Twelve cables (three of 14 mm, three of 9 and six of 6) rise through the middle of a robot's turntable drive, and this part stands still between them and the greased gears that turn round it. Heights count from the upper face of the base's floor: the floor is 32 mm thick with a 60 mm hole, a gear with a 66 mm bore turns at up to 880 rpm from 151 to 220 mm, and a lip seal for a 60 mm shaft turns slowly with the turntable from 284 to 292 mm. No grease may reach the cables or leak through the floor, and 300 robots are built a year.

The twelve cables need a round space of about 52 mm, and the gear leaves 66 outside. Drawn steel tube of 63.5 x 4.76 mm fits between: its bore is 54 mm, and it clears the gear by 1.25 mm all round. Only the ends need turning.

The lower end is turned to 60.05 mm over 28 mm and pressed into the floor. The step up to 63.5 rests on the floor's face and sets the height. Retaining compound in the press fit closes it against grease.

The upper end is turned to 60 mm over its last 18 mm, as a track for the seal's lip. It ends 296 mm above the floor, 4 mm past the seal. A wall of 3 mm remains at both turned ends.

The lower end is chamfered 0.6 mm outside, which helps the press fit. That would be too little for the seal, which is pushed on from above with its lip first: the upper end would be 58.8 mm across, and the lip of a seal for a 60 mm shaft needs about 56, or it may be cut or folded and let grease through to the cables. So the upper end is a cone at 30° to the axis, from 56 mm at the end to 60 mm, 3.5 mm long. Its edge with the track is rounded to a radius of 1 mm, which stops 0.2 mm above the seal. The cone leaves a wall of 1 mm at the tip, of which the 0.4 mm chamfer in the bore leaves 0.6 mm. The bore's edges are broken so that they don't cut the cables.

CAD program (FreeCAD, mm):

```python
"""Axis 1 cable tube."""

import math
import FreeCAD as App
import Part
from FreeCAD import Vector

LEAD = 0.8  # lead-in chamfer
BEVEL, EASE = -LEAD, -0.4  # in an outline, a corner with a negative size is chamfered
PRESS = {1: 0.05, 4: 0.05, 5: 0.07}  # goes on to a pressed tube's diameter
SEAL = {1: (60, 80, 8), 4: (30, 42, 6)}
SEAL_LEAD = {1: (2, 3.5, 1), 4: (0.6, 0.6, 0)}  # the cone that leads the seal's lip on: what it takes off the track's radius, its length, and the radius where it meets the track
TUBE = {1: (63.5, 4.7625, -28, 296), 4: (31.75, 2.38125, -11, 150)}  # stock, wall, ends from the shoulder
TUBE_5 = (58, 45, 52.5, -11.8, 112)  # collar, bore, outside, ends


def rounded_corners(points):
    """For each corner (x, y, radius) of a closed outline: where its arc or chamfer starts, the arc's middle, and its end."""
    spots = [Vector(p[0], 0, p[1]) for p in points]
    for k, point in enumerate(points):
        here, radius = spots[k], point[2] if len(point) > 2 else 0
        back = (spots[k - 1] - here).normalize()
        on = (spots[(k + 1) % len(spots)] - here).normalize()
        half = back.getAngle(on) / 2
        reach = radius / math.tan(half) if radius > 0 else -radius
        middle = None
        if radius > 0:
            middle = here + (back + on).normalize() * (radius / math.sin(half) - radius)
        yield here + back * reach, middle, here + on * reach


def outline(points):
    """The face inside the points (x, y) or (x, y, corner radius), on the XZ plane."""
    corners, edges = list(rounded_corners(points)), []
    for (start, middle, end), following in zip(corners, corners[1:] + corners[:1]):
        if middle is not None:
            edges.append(Part.Arc(start, middle, end).toShape())
        elif (end - start).Length > 1e-6:
            edges.append(Part.LineSegment(start, end).toShape())
        if (following[0] - end).Length > 1e-6:
            edges.append(Part.LineSegment(end, following[0]).toShape())
    return Part.Face(Part.Wire(edges))


def turned(points):
    """The profile (radius, height, corner radius) revolved about z."""
    return Part.makeSolid(outline(points).revolve(Vector(0, 0, 0), Vector(0, 0, 1), 360))


def tube_profile(axis):
    """A steel tube is pressed in at one end, with the lip seal's track at the other. The aluminium one is pressed in by its collar, and the cables slide over its rounded mouth."""
    if axis == 5:
        collar, inside, outside, start, end = TUBE_5
        return [(inside / 2, start, BEVEL), ((collar + PRESS[5]) / 2, start, BEVEL), ((collar + PRESS[5]) / 2, 0), (outside / 2, 0), (outside / 2, end, EASE), (inside / 2, end, 3)]
    (stock, wall, start, end), track = TUBE[axis], SEAL[axis][0] / 2
    inside, seat, step = stock / 2 - wall, track + PRESS[axis] / 2, end - 18
    fall, length, blend = SEAL_LEAD[axis]
    return [(inside, start, EASE), (seat, start, -0.6), (seat, 0), (stock / 2, 0), (stock / 2, step - 2), (track, step), (track, end - length, blend), (track - fall, end), (inside, end, EASE)]


axis = 1

result = turned(tube_profile(axis))
Part.show(result)
```
